Design the lower plate of a table-top soccer robot. It carries the other parts and pushes a 40 mm ball.

Positions are in mm: x from the centre line, y rearward from the axle.

- Wall tabs, 10 long, in 2.9 to 3.2 sheet: fore-and-aft at (±50.5, −7.5), (±50.5, 40.5), (−38.5, 71.5) and (38.5, 94); crosswise at (±25, 56).
- M3 wall screws: (±50.5, 11.5), (0, 56).
- M3 controller screws: (18.5, 112.5), (−33.5, 107.4), (−33.5, 79.4). The board ends at y = 115.
- M3 caster screws: (±10.5, 100).
- Gearmotors above reach x = ±70.6; the 65 diameter tyres start at ±74.7.

The plate's top is 15 above the table. The ball must enter 15 off centre and rest with its centre behind the axle. Expect a 50 N rearward knock on a front tip. We need 2,000 a year.

The plate is flat and full of slots, so I laser-cut it from 2 mm cast acrylic, with no tool to pay for.

A pocket 79 mm wide at the mouth narrows to 50 mm over a depth of 64 mm. At the plate's top edge the ball's radius is √(20² − 5²) = 19.4 mm. It can enter 20 mm off centre and rests with its centre 25.6 mm behind the axle.

The arms end at x = ±71. They cover the gearmotors and clear the tyres by 3.7 mm. Behind them a half circle of 80 mm radius covers the controller.

The slots measure 3.3 × 10.3 mm, so the thickest wall sheet still enters; the screw holes are 3.4 mm. A 50 N knock at x = 50.5 puts 2.5 N m into the 80 mm of plate behind the pocket, about 1 MPa. Acrylic cracks from sharp notches, so the outline's inside corners have a 1 mm radius.

The model, in FreeCAD:

```python
"""Bottom deck."""

import FreeCAD as App
import Part
from FreeCAD import Vector

RIGHT, LEFT = -1, 1
SIDES = (RIGHT, LEFT)
DECK_T = 2
WALL_T = 3
REAR_R = 80
SHOULDER_Y, TIP_Y, ARM_X = 45.5, -19, 71
MOUTH_X, POCKET_X, POCKET_Y = 39.5, 25, 45
TIP_R, NOOK_R = 0.8, 1  # the inside corners are rounded so that no crack starts there
WALL_X = 50.5
WALL_TABS, WALL_SCREW_Y = (-7.5, 40.5), 11.5
CROSS_Y = 56
CROSS_TABS = (-25, 25)
TAB_L = 10
SLOT_PLAY = 0.3
STRUT_X = 38.5
STRUT_Y = {RIGHT: 71.5, LEFT: 94}
M3_CLEAR = 3.4
PITCH = 2.54
BOARD_AT = (32.5, 115)
BOARD_HOLES = ((13.97, 2.54), (66.04, 7.62), (66.04, 35.56))
CASTER_Y = 100
CASTER_PITCH = 21


def on_board(u, v):
    """A point of the controller board in the robot's x and y; it lies turned by half a turn."""
    return BOARD_AT[0] - u, BOARD_AT[1] - v


def row(count, pitch=PITCH):
    return [(k - (count - 1) / 2) * pitch for k in range(count)]


STRUTS = [(side * STRUT_X, STRUT_Y[side]) for side in SIDES]
DECK_SCREWS = [(-WALL_X, WALL_SCREW_Y), (WALL_X, WALL_SCREW_Y), (0, CROSS_Y)]
CASTER_SCREWS = [(x, CASTER_Y) for x in row(2, CASTER_PITCH)]
BOARD_SCREWS = [on_board(*hole) for hole in BOARD_HOLES]


def slot(x, y, size_x, size_y):
    """A cutter for a rectangular slot centred on x and y."""
    return Part.makeBox(size_x, size_y, DECK_T + 2, Vector(x - size_x / 2, y - size_y / 2, -1))


def screw_hole(x, y):
    """A cutter for an M3 clearance hole."""
    return Part.makeCylinder(M3_CLEAR / 2, DECK_T + 2, Vector(x, y, -1))


def upright_edges(shape):
    """The edges that run through the thickness of the deck."""
    return [e for e in shape.Edges if abs(e.Vertexes[0].Z - e.Vertexes[-1].Z) > DECK_T / 2]


def deck_plate():
    """The horseshoe with its tab slots and the holes for the wall screws."""
    rear = Part.Arc(
        Vector(REAR_R, SHOULDER_Y, 0),
        Vector(0, SHOULDER_Y + REAR_R, 0),
        Vector(-REAR_R, SHOULDER_Y, 0),
    ).toShape()
    front = Part.makePolygon([Vector(x, y, 0) for x, y in (
        (-REAR_R, SHOULDER_Y),
        (-ARM_X, SHOULDER_Y),
        (-ARM_X, TIP_Y),
        (-MOUTH_X, TIP_Y),
        (-POCKET_X, POCKET_Y),
        (POCKET_X, POCKET_Y),
        (MOUTH_X, TIP_Y),
        (ARM_X, TIP_Y),
        (ARM_X, SHOULDER_Y),
        (REAR_R, SHOULDER_Y),
    )])
    plate = Part.Face(Part.Wire([rear] + front.Edges)).extrude(Vector(0, 0, DECK_T))

    tips = [e for e in upright_edges(plate)
            if e.CenterOfMass.y < 0 or abs(e.CenterOfMass.x) > ARM_X + 1]
    plate = plate.makeFillet(TIP_R, tips)
    nooks = [e for e in upright_edges(plate)
             if 0 < e.CenterOfMass.y < SHOULDER_Y + 1 and abs(e.CenterOfMass.x) < ARM_X + 1]
    plate = plate.makeFillet(NOOK_R, nooks)

    cutters = [slot(x, y, WALL_T + SLOT_PLAY, TAB_L + SLOT_PLAY)
               for x, y in [(side * WALL_X, y) for side in SIDES for y in WALL_TABS] + STRUTS]
    cutters += [slot(x, CROSS_Y, TAB_L + SLOT_PLAY, WALL_T + SLOT_PLAY) for x in CROSS_TABS]
    cutters += [screw_hole(x, y) for x, y in DECK_SCREWS]
    return plate.cut(cutters)


deck = deck_plate()
result = deck.cut([screw_hole(x, y) for x, y in BOARD_SCREWS + CASTER_SCREWS])
Part.show(result)
```
